One side of a robot's turning body needs a cover over its motor, screw and cables.

Datum: the turning axis, x forward; heights from the deck; distances sideways from the middle plane.
1. The arms move in a slot that reaches 150 mm from the middle. The parts to be covered lie beyond that, out to 306 mm.
2. Rubber pads carry the cover: two at height 760 (x -272 and -246, about 200 out) and two facing down at -37 (x -255 and 100, 200 out).
3. A lifting eye's post, 30 across, comes up at x = -214, 176 out. It lifts out with its eye, before the cover comes off.
4. The gripper sweeps to within 376 mm of the axis in front.
5. A 3 kW motor at x = 5 needs at least 7,000 mm² of opening low down.
6. The cover must not drum, and comes off with hand tools.
7. 200 a year.

A cover 752 long, 811 high and 170 deep, at 200 a year, suits vacuum forming: one raised tool, no press. I take ABS with a 4.5 mm wall and paint it outside.

It must leave the tool in one pull. The band round the rim therefore leans 3 degrees, sloping facets rise from it to the crown, and the creases are rounded to 12 mm. The crown is 320 from the middle, so its inside clears the cables by about 9 mm, and by at least 3.5 mm under the grooves. The front ends at 370, short of the gripper.

A flat crown this size would drum. Three grooves, 36 wide and 6 deep, run along it and down the front slope. On the band below they deepen from nothing to 2.7 mm at the rim and run out there, or they would lock on the tool.

All three lie low on the crown, though. The 272 mm above them, over half its height, stay flat and would still drum. So I stick a butyl damping mat, 300 x 150 x 2, on the inside at x -200 to 100 and heights 360 to 510. It covers 45,000 of the 125,000 mm² that stay flat, or 36%, where a quarter usually quiets a panel. It must be faced with aluminium foil, for plain butyl is too soft to damp ABS this thick. It goes on after painting, and leaves 7.5 mm to the cables.

Low on the side, 102 holes of 10 mm give 8,000 mm² for the motor. Four 8 mm holes in the band take the screws at the pads, and one of 34 passes the eye's post. All are drilled in a jig.

The part in CadQuery (millimetres):

```python
"""Near shell. x is forward and y the height from the deck; z points outward from the rim, which lies 150 from the middle plane."""

import math
import cadquery as cq

EYE_AT = (-214, 176)
EYE_POST = (30, 34)
SHELL_POSTS = ((-272, 200), (-246, 204))
SHELL_SCREWS = ((-255, 200), (100, 200))
SHELL_REAR, SHELL_FRONT, SHELL_BOTTOM, SHELL_TOP = -382, 370, -44, 767
SHELL_HEEL, SHELL_BROW, SHELL_SLOPE = (-303, 120), -32, 0.5
CHIN_R, NOSE_R, BROW_R, NAPE_R, HEEL_R = 160, 125, 60, 100, 24
SLOT_Y, SHELL_BAND, SHELL_DEPTH, SHELL_DRAFT, SHELL_WALL, SHELL_EDGE = 150, 100, 170, 3, 4.5, 12
CROWN_X, CROWN_H, CROWN_BROW = (-293, 235), (131, 600), -39
RIB_H, RIB_W, RIB_DEPTH, RIB_FLANK, RIB_ROUND = (178, 244, 310), 36, 6, 50, (9, 2)
RIB_X, RIB_FACET, RIB_BAND, RIB_BAND_FLANK = (-274, 219), 116, 76, 28
VENT_X, VENT_ROWS, VENT_HOLE, VENT_PITCH, VENT_COUNT = 16, (17, 50, 83), 10, 12, 17
SPAN = 3000  # larger than the whole shell, for trimming


def outline(points):
    """A closed wire through (x, y, corner radius)."""
    corners = [(x, y) for x, y, _ in points]
    sketch = cq.Sketch().polygon(corners + corners[:1])
    for x, y, radius in points:
        sketch = sketch.vertices(cq.NearestToPointSelector((x, y, 0))).fillet(radius).reset()
    return sketch.wires().val()


NOSE_H = SHELL_TOP - SHELL_SLOPE * (SHELL_FRONT - SHELL_BROW)
RIM = [(SHELL_HEEL[0], SHELL_BOTTOM, HEEL_R), (SHELL_FRONT, SHELL_BOTTOM, CHIN_R), (SHELL_FRONT, NOSE_H, NOSE_R), (SHELL_BROW, SHELL_TOP, BROW_R), (SHELL_REAR, SHELL_TOP, NAPE_R),
       (SHELL_REAR, SHELL_HEEL[1], HEEL_R)]
LEAN = math.tan(math.radians(SHELL_DRAFT))
VENTS = [(VENT_X + VENT_PITCH * (k + j / 2), h + (j - 0.5) * VENT_HOLE) for h in VENT_ROWS for j in (0, 1) for k in range(VENT_COUNT)]


def facet(way, crown, rim):
    """The plane from an edge of the crown down to the band; way points outward in the side view."""
    way = cq.Vector(*way).normalized()
    high, low = cq.Vector(*crown).dot(way), cq.Vector(*rim).dot(way) - SHELL_BAND * LEAN
    middle = way * ((high + low) / 2) + cq.Vector(0, 0, (SHELL_BAND + SHELL_DEPTH) / 2)
    return cq.Plane(middle, cq.Vector(-way.y, way.x, 0), way * (SHELL_DEPTH - SHELL_BAND) + cq.Vector(0, 0, low - high))


FRONT_FACET = facet((1, 0), (CROWN_X[1], 0), (SHELL_FRONT, 0))
VENT_FACET = facet((0, -1), (0, CROWN_H[0]), (0, SHELL_BOTTOM))
BAND_RIB_FLOOR = cq.Plane((SHELL_FRONT - RIB_BAND * LEAN, 0, RIB_BAND), (0, 1, 0), (1, 0, LEAN / 3))
FACETS = [FRONT_FACET, VENT_FACET, facet((-1, 0), (CROWN_X[0], 0), (SHELL_REAR, 0)), facet((0, 1), (0, CROWN_H[1]), (0, SHELL_TOP)),
          facet((SHELL_SLOPE, 1), (CROWN_BROW, CROWN_H[1]), (SHELL_BROW, SHELL_TOP))]


def rounded(length, width, radius):
    return cq.Sketch().rect(length, width).vertices().fillet(radius).reset()


def shell_body(inset=0.0, skirt=0.0):
    """The near shell as a solid, its skin set in by inset; it stands on its rim at z = 0, or skirt lower."""
    below, rounds = 40, {True: [], False: []}
    core = (
        cq.Workplane("XY")
        .add(outline(RIM))
        .toPending()
        .offset2D(below * LEAN - SHELL_EDGE)
        .extrude(SHELL_DEPTH + below - SHELL_EDGE, taper=SHELL_DRAFT)
        .translate((0, 0, -below))
    )
    for plane in FACETS:
        core = core.cut(cq.Workplane(plane).workplane(offset=-SHELL_EDGE).rect(SPAN, SPAN).extrude(SPAN))

    # rounds every crease
    skins = core.solids().shell(SHELL_EDGE - inset).shells().vals()
    body = cq.Workplane(obj=cq.Solid.makeSolid(max(skins, key=lambda skin: skin.Area())))
    body = body.cut(cq.Workplane("XY", origin=(0, 0, -skirt)).rect(SPAN, SPAN).extrude(-SPAN))

    grow, flank_width = 2 * inset * math.tan(math.radians(RIB_FLANK / 2)), RIB_DEPTH / math.tan(math.radians(RIB_FLANK))
    band_width = RIB_W - 8 + 2 * inset * math.tan(math.radians(RIB_BAND_FLANK / 2))
    band_flank = RIB_DEPTH / math.tan(math.radians(RIB_BAND_FLANK))
    for h in RIB_H:
        on_crown = cq.Location((sum(RIB_X) / 2, h, SHELL_DEPTH - inset))
        on_front = cq.Location(FRONT_FACET) * cq.Location((h, 0, -inset)) * cq.Location((0, 0, 0), (0, 0, 1), 90)
        for place, length in ((on_crown, RIB_X[1] - RIB_X[0]), (on_front, RIB_FACET)):
            mouth = rounded(length + grow, RIB_W + grow, flank_width + 3 + grow / 2)
            floor = rounded(length + grow - 2 * flank_width, RIB_W + grow - 2 * flank_width, 3 + grow / 2)
            rib = cq.Workplane("XY").placeSketch(floor.moved(cq.Location((0, 0, -RIB_DEPTH))), mouth).loft()
            body = body.cut(cq.Workplane(obj=rib.val().moved(place)))
            for on_skin, side in ((True, ">Z"), (False, "<Z")):
                rounds[on_skin] += [edge.moved(place).positionAt(0.5) for edge in rib.faces(side).edges().vals()]
        band_rib = (
            cq.Workplane(BAND_RIB_FLOOR)
            .workplane(offset=-inset)
            .center(h, -RIB_BAND / 2 - 10)
            .rect(band_width, RIB_BAND + 40)  # runs out through the rim, to leave the tool
            .workplane(offset=RIB_DEPTH)
            .rect(band_width + 2 * band_flank, RIB_BAND + 40 + 2 * band_flank)
            .loft()
        )
        body = body.cut(band_rib)

    for on_skin, radius in ((True, RIB_ROUND[0] - inset), (False, RIB_ROUND[1] + inset)):
        points = rounds[on_skin]
        body = body.edges().filter(lambda edge: min((edge.positionAt(0.5) - point).Length for point in points) < 0.01).fillet(radius)
    return body


def vent_holes():
    spots = [(x, (h - VENT_FACET.origin.y) / VENT_FACET.yDir.y) for x, h in VENTS]
    return cq.Workplane(VENT_FACET).workplane(offset=1).pushPoints(spots).circle(VENT_HOLE / 2).extrude(-(SHELL_WALL + 2))


def band_holes(height, spots, d, depth):
    """Screw holes or the eye post's hole in the band, drilled from height; a positive depth goes down."""
    return cq.Workplane("XZ", origin=(0, height, 0)).pushPoints([(x, y - SLOT_Y) for x, y in spots]).circle(d / 2).extrude(depth)


def make_near_shell():
    """A bought damping mat, 300 x 150 x 2, is stuck inside the crown at x -200 to 100 and heights 360 to 510; it is not drawn."""
    return (
        shell_body()
        .cut(shell_body(SHELL_WALL, 1))
        .cut(vent_holes())
        .cut(band_holes(SHELL_TOP + 1, SHELL_POSTS, 8, 14))
        .cut(band_holes(SHELL_TOP + 1, [EYE_AT], EYE_POST[0] + 4, 14))
        .cut(band_holes(SHELL_BOTTOM - 1, SHELL_SCREWS, 8, -14))
    )


result = make_near_shell()
```
